- Arm that swings with a pinion to and fro through 61° and carries the pawl that turns an indexing table.
- All positions are from the pinion's axis, with the rack at the end of its driving stroke.
- Pinion: 84 mm spigot, 8 mm long, below a gear face with a root radius of 57.5 mm.
- A ratchet wheel turns 10 mm below that gear face.
- Pawl pin: 10 mm shank at (79.5, −44.1), loaded with 3.3 kN.
- Block behind the pawl's spring: two M5 screws at (97.4, −15.6) and (94.6, −0.9).
- Fitter's timing pin: 8 mm, at (96.6, −29.5).
- The rack's tooth tips pass at y −58, level with the arm. The housing wall is at 115 mm radius.
- Torque 211 N m, reversing when the load is braked.
- Oil bath; 300 a year.

All the features lie in one plane, so the carrier is a 9 mm plate of C45, laser cut and then faced, bored and reamed. In the 10 mm between gear and wheel it leaves 1 mm of air.

The outline runs like a belt round the bosses it needs: 12 mm radius at the pawl pin, 7 mm at the timing hole and 5 mm at the block's screws. Round the spigot the radius is 56.5 mm, which keeps 1.5 mm from the rack's teeth.

The 84 mm bore centres the plate on the pinion. Two 6 mm dowels at 49.5 mm radius take the torque: 211 N m puts 2.1 kN on each, or 75 MPa in shear. Their holes are blind, 6.5 mm deep, so that no dowel can fall into the wheel. Three M5 screws clamp the plate, with their heads sunk from below because the wheel runs there.

CAD program (build123d, mm):

```python
"""Pawl carrier."""

import functools
import math
from build123d import *

LEAD = 0.5  # lead-in chamfer
CLEARANCE = {3: 3.4, 5: 5.5, 6: 6.6, 8: 9}
COUNTERBORE = {5: 9.5, 6: 11, 8: 14}
CARRIER_DOWEL_D = 6
DOWEL_SEAT = 6.5
TIMING_D = 8
TIMING_R = 101
TIMING_ANGLE = 343
TOOTH_ANGLE = 14  # where the drive pawl leaves its notch
GEAR_Z = 60
SPIGOT_D = 84
CARRIER_Z, CARRIER_R, CARRIER_HOLE_R, CARRIER_GRIP, PIN_BOSS_R, BLOCK_BOSS_R, TIMING_BOSS_R = 51, 56.5, 49.5, 3.5, 12, 5, 7
PAWL_LIFT = 3
DRIVE_PIVOT = (66.5, -62)
DRIVE_SPRING = (72, -30)
PIN_SHANK_D = 10
BLOCK_L = 9
BLOCK_POCKET = 7
BLOCK_SCREW_D = 5
BLOCK_SCREW_Y = 7.5
PAWL_SPRING = dict(wire=0.7, outer=6, active_coils=17, free_length=31, fitted_length=20)  # 9 to 14 N
DOWN = (Align.CENTER, Align.CENTER, Align.MAX)


def turned(point, degrees, about=(0, 0)):
    c, s, x, y = math.cos(math.radians(degrees)), math.sin(math.radians(degrees)), point[0] - about[0], point[1] - about[1]
    return about[0] + c * x - s * y, about[1] + s * x + c * y


def polar(radius, degrees):
    return turned((radius, 0), degrees)


CARRIER_SCREWS = [polar(CARRIER_HOLE_R, 65 + 120 * k) for k in range(3)]
CARRIER_DOWELS = [polar(CARRIER_HOLE_R, a) for a in (5, 125)]
TIMING_HOLE = polar(TIMING_R, TIMING_ANGLE)


def pawl_point(point, pivot, angle, lift=0):
    """Where a point of a pawl, given along and across its notch, lies in the table."""
    return turned(turned(point, -lift, pivot), angle)


def block_at(seat, across=0):
    """A point on the middle line of the block behind a pawl's spring."""
    return seat[0] + PAWL_SPRING["fitted_length"] - BLOCK_POCKET + BLOCK_L / 2, seat[1] + across


DRIVE_PIN = turned(DRIVE_PIVOT, TOOTH_ANGLE)
DRIVE_BLOCK, *DRIVE_SCREWS = (pawl_point(block_at(DRIVE_SPRING, y), DRIVE_PIVOT, TOOTH_ANGLE, PAWL_LIFT) for y in (0, -BLOCK_SCREW_Y, BLOCK_SCREW_Y))


def from_above(points, z):
    return [Location((x, y, z)) for x, y in points]


def from_below(points, z):
    return [Location((x, y, z), (180, 0, 0)) for x, y in points]


def hole(*steps, lead=0.0):
    """Sinks a hole of (diameter, depth) steps, widest first, with a lead-in at its mouth."""
    for d, depth in steps:
        Cylinder(d / 2, depth, align=DOWN, mode=Mode.SUBTRACT)
    if lead:
        Cone(steps[0][0] / 2, steps[0][0] / 2 + lead, lead, align=DOWN, mode=Mode.SUBTRACT)


def counterbored(d, through, grip):
    return (COUNTERBORE[d], through - grip), (CLEARANCE[d], through)


def belt_outline(circles):
    """The outline that a belt takes round (centre, radius) circles, listed anticlockwise."""
    runs = []
    for (a, ra), (b, rb) in zip(circles, circles[1:] + circles[:1]):
        out = math.degrees(math.atan2(b[1] - a[1], b[0] - a[0]) - math.acos((ra - rb) / math.dist(a, b)))
        runs.append((Vector(a) + Vector(polar(ra, out)), Vector(b) + Vector(polar(rb, out))))
    with BuildSketch() as outline:
        with BuildLine():
            for (start, end), (onward, _) in zip(runs, runs[1:] + runs[:1]):
                Line(start, end)
                TangentArc(end, onward, tangent=end - start)
        make_face()
    return outline.sketch


CARRIER_HOLE = counterbored(5, GEAR_Z - CARRIER_Z, CARRIER_GRIP)


def carrier_outline():
    return belt_outline([((0, 0), CARRIER_R), (DRIVE_PIN, PIN_BOSS_R), (TIMING_HOLE, TIMING_BOSS_R), *[(at, BLOCK_BOSS_R) for at in DRIVE_SCREWS]])


@functools.cache
def make_pawl_carrier():
    t = GEAR_Z - CARRIER_Z
    with BuildPart() as carrier:
        extrude(carrier_outline(), t)
        with Locations((0, 0, t)):
            hole((SPIGOT_D, t), lead=LEAD)
        with Locations(*from_below(CARRIER_SCREWS, 0)):
            hole(*CARRIER_HOLE)
        with Locations(*from_above(CARRIER_DOWELS, t)):
            hole((CARRIER_DOWEL_D, DOWEL_SEAT), lead=LEAD)
        with Locations(*from_below([DRIVE_PIN], 0)):
            hole((PIN_SHANK_D, t), lead=LEAD)
        with Locations(*from_below(DRIVE_SCREWS, 0)):
            hole((BLOCK_SCREW_D, t))
        with Locations(*from_below([TIMING_HOLE], 0)):
            hole((TIMING_D, t))
    return carrier.part


result = make_pawl_carrier()
```
